A serving robot's drive wheel turns on a fixed axle, and this block holds that axle under a steel arm. Datum is the axle's axis at its inner end. The axle is 16.9 mm in diameter, with two level flats 14 mm apart over its first 30 mm; the wheel's turning hub begins at 42.5 mm, and the tread's middle lies at 68 mm. The arm's flat underside is 17.5 mm above the axis. It has two 6.6 mm holes 8 mm along the axle and two 5 mm dowel holes 22 mm along, each pair 54 mm apart across the axle. A steel cap with two 6.6 mm holes 30 mm apart, 15 mm along, closes the block from below, so that wheel and axle drop out. The tyre brings up to 540 N upward, and the motor 18 N m about the axle. Yearly need: 6,000.

A block of 6061-T6, 30 × 68 × 24.2 mm, fills the space between arm and cap. It is milled from bar in two setups, the axle's side first and then the arm's.

The slot is 17.1 mm wide for the 16.9 mm axle, but only 13.7 mm deep for flats 14 mm apart. The cap therefore stays 0.3 mm off the block and squeezes the axle. The flats take the motor's torque: 18 N m over a lever of about 6.3 mm is 2,860 N at each edge, with a peak near 40 MPa, which the aluminium bears.

The tyre pulls the block's inboard side away from the arm. About the outboard edge that is 540 N × 38 mm, held by two M6 screws 22 mm away, or about 470 N each. They sit at the inboard holes for that lever. Two pressed dowels at the outboard holes set the wheel square. All M6 threads are 14 mm deep, as aluminium needs.

The model, in FreeCAD:

```python
"""Wheel carrier. Dowelled and bolted under the arm; the cap clamps the axle's flats in its slot.

The origin is the middle of the block's underside, 15 mm along the axle from its inner end and 6.7 mm below its axis; x points to the wheel, z up to the arm.
"""

import FreeCAD as App
import Part
from FreeCAD import Vector

DOWEL_PRESS = 4.98
DOWEL_DEPTH = 8
SIGNS = (1, -1)
WHEEL_D = 165
AXLE_Z = WHEEL_D / 2
AXLE_CLAMP_D = 16.9
AXLE_FLATS = 14
CASTOR_H = 100
CAP_PITCH = 30
CAP_GAP = 0.3
CAP_THREAD = 14
CAP_Z = AXLE_Z - AXLE_FLATS / 2  # the cap's top
CARRIER_Z = CAP_Z + CAP_GAP  # the gap lets the cap squeeze the axle
CARRIER = (30, 68, CASTOR_H - CARRIER_Z)
CARRIER_THREAD = 14
CARRIER_SCREWS, CARRIER_DOWELS = ([(x, s * 27) for s in SIGNS] for x in (-7, 7))


def block(length, width, height):
    """A box standing on the origin, centred in x and y."""
    return Part.makeBox(length, width, height, Vector(-length / 2, -width / 2, 0))


def peg(x, y, z, d, length):
    """A round hole's volume, upwards from its lower end."""
    return Part.makeCylinder(d / 2, length, Vector(x, y, z))


high = CARRIER[2]
carrier = block(*CARRIER)
carrier = carrier.cut(block(CARRIER[0], AXLE_CLAMP_D + 0.2, AXLE_FLATS - CAP_GAP))
holes = [peg(0, s * CAP_PITCH / 2, 0, 6, CAP_THREAD) for s in SIGNS]  # M6
holes += [peg(x, y, high - CARRIER_THREAD, 6, CARRIER_THREAD) for x, y in CARRIER_SCREWS]  # M6
holes += [peg(x, y, high - DOWEL_DEPTH - 1, DOWEL_PRESS, DOWEL_DEPTH + 1) for x, y in CARRIER_DOWELS]
carrier = carrier.cut(holes).removeSplitter()

result = carrier
Part.show(result)
```
